Four people lift an 81.5 kg robot by folding handles on its sloping hull ends. If only two handles take the load, each pulls with about 400 N. The hull is 3 mm aluminium sheet, so the pull must be spread.

Datum: the handle's centre line and the knee where the 45 degree slope meets the upright face. The slope is 73.5 mm long. The handle's M4 screws sit 57 mm up the slope at 0 and ±44 mm, and 15.5 mm up at ±35.5 mm. Two more M4 threads wait in the upright face, 7 mm below the knee at ±56 mm. The hull's outer bend radius is 7 mm.

An aluminium lug, 4 mm thick and 14 mm long, must stand 8.5 mm up the slope, 58 mm outboard. It takes a coupling's stay.

Keep within 64.5 mm inboard, 69 mm outboard and 13.5 mm below the knee. One left and one right per robot, 40 a year in all, outdoors.

The handle's pull should reach both faces of the hull, not the slope alone. So the piece is a plate bent over the knee: 68.5 mm of it lies on the slope and 13 mm on the upright face. Seven 4.5 mm holes take the handle's five screws and the two below the knee.

It is 2 mm 5052, laser-cut and bent by 45 degrees, then drilled. The lug is welded on before coating, which this alloy allows.

The inner bend radius is 3 mm. The hull's bend is rounder, so the plate bears on the two flats and not on the corner.

At 128 mm the width carries the lug at 58 mm with 4 mm to spare beside it. Outline and holes are symmetrical, so one cut piece serves left and right; only the lug's side differs. The outer corners are rounded to 4 mm.

CAD program (OpenSCAD, mm):

```openscad
/*
Front doubler. Spreads a handle's load over the knee of the hull.

x = 0 is the handle's centre line, y = 0 the hull's upright face, and z counts from the ground, with the knee at z = 260.
Points on the slope count from its top edge, negative downward.
*/

$fn = 96;
eps = 0.01;

CLEAR_4 = 4.5;

KNEE_Z = 260;
DECK_Z = 315;
DECK_T = 3;
SLOPE_RISE = DECK_Z - DECK_T - KNEE_Z;
DOUBLER_W = 128;
DOUBLER_T = 2;
DOUBLER_TOP = 5;
DOUBLER_FOOT = 247;
BEND_R = 3;
CORNER_R = 4;
HANDLE_SCREWS = [[-44, -16.5], [0, -16.5], [44, -16.5], [-35.5, -58], [35.5, -58]];
DOUBLER_SCREW_Z = 253;
FRONT_DOUBLER_XS = [-56, 56];

// Frames with x across the hull, y up the sheet and z out of the hull.
module on_face() {
    rotate([90, 0, 0]) children();
}

module on_slope() {
    translate([0, SLOPE_RISE, DECK_Z - DECK_T]) rotate([45, 0, 0]) children();
}

// Arc of the bend at the knee, from the upright face to the slope.
function bend(radius) = [
    for (i = [0 : 12])
        let (a = 180 - 45 * i / 12)
        [BEND_R + radius * cos(a), KNEE_Z - BEND_R * tan(22.5) + radius * sin(a)]
];

// Section of bent sheet: one face lies on the hull, and the metal lies outside it.
module strip() {
    start = [SLOPE_RISE, DECK_Z - DECK_T] - DOUBLER_TOP * [sin(45), sin(45)];
    back = concat(
        [[-DOUBLER_T, DOUBLER_FOOT]],
        bend(BEND_R + DOUBLER_T),
        [start + DOUBLER_T * [-sin(45), sin(45)]]
    );
    face = concat([[0, DOUBLER_FOOT]], bend(BEND_R), [start]);
    polygon(concat(back, [for (i = [len(face) - 1 : -1 : 0]) face[i]]));
}

module holes(points, diameter) {
    for (p = points)
        translate([p[0], p[1], -eps])
            cylinder(d = diameter, h = DOUBLER_T + 2 * eps);
}

// Waste outside the two rounded corners of an edge at y = 0.
module corners() {
    translate([0, 0, -eps])
        linear_extrude(DOUBLER_T + 2 * eps)
            for (side = [0, 1])
                mirror([side, 0])
                    translate([DOUBLER_W / 2 - CORNER_R, -CORNER_R])
                        difference() {
                            square(CORNER_R + eps);
                            circle(CORNER_R);
                        }
}

difference() {
    rotate([90, 0, 90])
        linear_extrude(DOUBLER_W, center = true)
            strip();

    on_face() translate([0, DOUBLER_FOOT, 0]) mirror([0, 1, 0]) corners();
    on_slope() translate([0, -DOUBLER_TOP, 0]) corners();

    on_slope() holes(HANDLE_SCREWS, CLEAR_4);
    on_face() holes([for (x = FRONT_DOUBLER_XS) [x, DOUBLER_SCREW_Z]], CLEAR_4);
}
```
